Inside the silencer, gas crosses three chambers through two tubes. I want one part for both places.

Datum: middle of the first baffle, along the silencer. The second baffle is at 300 and the end cap at 525; both baffles are 2 thick.
- Tube A leads from the first chamber to the third, through both baffles, and stands out about 20 beyond each.
- Tube B leads from the third chamber back to the middle one, through the second baffle only. Its mouth is at 50, and the gas leaves there.
- Holes in the baffles: 63.7. Each tube is held at the second baffle alone, so that it can grow with heat.

Both tubes should also bleed some gas through their walls, into the middle chamber only. The tail pipe's bore is 60.5; don't go narrower, as back pressure is near its limit. Hot, pulsing, wet after stops. 600 a year.

One tube is to serve two places, so length and hole field must suit both. It is exhaust tube of S235, 63.5 x 1.5, sawn to length. The bore is 60.5, the same as the tail pipe's, and the 0.2 of play in the baffles lets tube A slide in the first one as it grows.

The length is 340: 300 between the baffles plus 20 at each end for tube A. Tube B starts at 50, so it ends at 390, 135 short of the cap, and gas can turn into it freely.

In tube A the middle chamber covers 21 to 319 from the tube's end; in tube B it covers 0 to 249. The holes lie between 58 and 232, so in both places they open into that chamber alone. This counts from the end that points to the first chamber. Turned round, tube B would have holes up to 282, beyond the second baffle, so the end with the shorter plain length, 58 against 108, must be marked in the drilling jig and point to the first chamber in both places.

There are 72 holes of 4 mm, eight round the tube, with every second line shifted by 10. Together they give 905 mm², about a third of the bore. They are drilled in an indexing jig. The tube stays bare, as paint would not reach it once the silencer is closed.

The model, in FreeCAD:

```python
"""Perforated tube, along z from the end that points to the first chamber.

From the brief's datum, that end lies at -20 in tube A and at 50 in tube B.
"""

import math
import FreeCAD as App
import Part
from FreeCAD import Vector

PIPE_T = 1.5
SILENCER_TUBE_L = 340
TAIL_D = 63.5  # and of the silencer's tubes: it keeps the back pressure under 10 kPa
PERFORATION_D, PERFORATIONS = 4, [(z + 10 * (k % 2), 45 * k) for z in range(60, 221, 20) for k in range(4)]  # along, round


def polar(radius, angle):
    return radius * math.cos(math.radians(angle)), radius * math.sin(math.radians(angle))


def rod(diameter, start, end):
    run = end - start
    return Part.makeCylinder(diameter / 2, run.Length, start, run)


def exhaust_tube(length, diameter):
    outer = Part.makeCylinder(diameter / 2, length)
    inner = Part.makeCylinder(diameter / 2 - PIPE_T, length)
    return outer.cut(inner)


tube = exhaust_tube(SILENCER_TUBE_L, TAIL_D)
for z, angle in PERFORATIONS:
    tube = tube.cut(rod(PERFORATION_D, Vector(*polar(TAIL_D, angle), z), Vector(*polar(-TAIL_D, angle), z)))

result = tube
Part.show(result)
```
